This is the core panel of a small table's drop leaf, hidden inside edge strips and a face veneer. Sizes run outward from the hinge line, sideways from mid-length, and up from the underside.

- Glued edge strips, 13.4 mm thick, enclose it at 14 and 129 mm out and at 244 mm to each side.
- A 0.6 mm veneer covers panel and strips; no joint may show through.
- Two steel hinges sit 200 mm to either side. Their plates are 32 mm wide, 1.5 mm thick, reach 45 mm out and lie flush with the underside.
- Each hinge has three 3 mm screws going 10 mm deep: two at 23 mm out, 10 mm either side of its middle, and one at 37 mm out.
- A support pushes up with 90 N at about 105 mm out; a hinge pulls with up to 50 N.
- Room moisture moves wood by about 4 points a year.
- 600 a year.

The veneer must lie over panel and strips as if they were one board, so the panel has to stay still. Solid wood 115 mm wide would move about 0.9 mm across the grain for a 4-point change (0.2% per point) and open the glue lines. Plywood hardly moves, so the core is a plain plywood panel, 115 x 488 x 13.4 mm, flush with its strips.

It is routed from 12 mm sheet with backing veneers that bring it to 13.4 mm, with the hinge seats and pilots cut in the same way. The seats are 1.5 mm deep, so the plates end flush. They have 0.5 mm of room around the plate and 4 mm corners, which the cutter leaves by itself. Pilots are 2.1 mm across for the 3 mm screws and 10.5 mm deep: the tips do not bottom, and 2.9 mm of wood stays under the veneer.

The part in OpenSCAD (millimetres):

```openscad
// Leaf.

$fn = 96;

TOP_T = 14;
TOP_D = 518;
LEAF_W = 174;
VENEER_T = 0.6;
CORE_T = TOP_T - VENEER_T;
END_LIP = 15;
OUTER_LIP = 45;
COVE_LIP = 14;
CORE_D = TOP_D - 2 * END_LIP;
OUTER_X = LEAF_W - OUTER_LIP;
LEAF_CORE_W = OUTER_X - COVE_LIP;
LEAF_CORE_X = (OUTER_X + COVE_LIP) / 2;
ROOM = 0.5;
CUTTER_R = 4; // corners of routed recesses and housings
PILOT_DEPTH = 10.5;
HINGE_PILOT = 2.1;
PLATE_T = 1.5;
TABLE_HINGE_L = 32;
LONG_PLATE = 45;
TABLE_HINGE_Y = 200;
TABLE_HINGE_YS = [-TABLE_HINGE_Y, TABLE_HINGE_Y];
LONG_HOLES = [[23, -10], [23, 10], [37, 0]];
EPS = 0.01;

// A seat at each table hinge, between two distances from the pin.
module hinge_seats(start, end, depth, room = ROOM, corner = CUTTER_R) {
    for (y = TABLE_HINGE_YS)
        translate([(start + end) / 2, y, -EPS])
            linear_extrude(depth + EPS)
                offset(r = corner) offset(delta = -corner)
                    square([end - start + 2 * room, TABLE_HINGE_L + 2 * room], center = true);
}

module leaf_seats() {
    hinge_seats(COVE_LIP - CUTTER_R, LONG_PLATE, PLATE_T);
}

module pilots() {
    for (y0 = TABLE_HINGE_YS, p = LONG_HOLES)
        translate([p[0], y0 + p[1], -EPS])
            cylinder(h = PILOT_DEPTH + EPS, d = HINGE_PILOT);
}

module leaf() {
    difference() {
        translate([LEAF_CORE_X, 0, CORE_T / 2])
            cube([LEAF_CORE_W, CORE_D, CORE_T], center = true);
        leaf_seats();
        pilots();
    }
}

leaf();
```
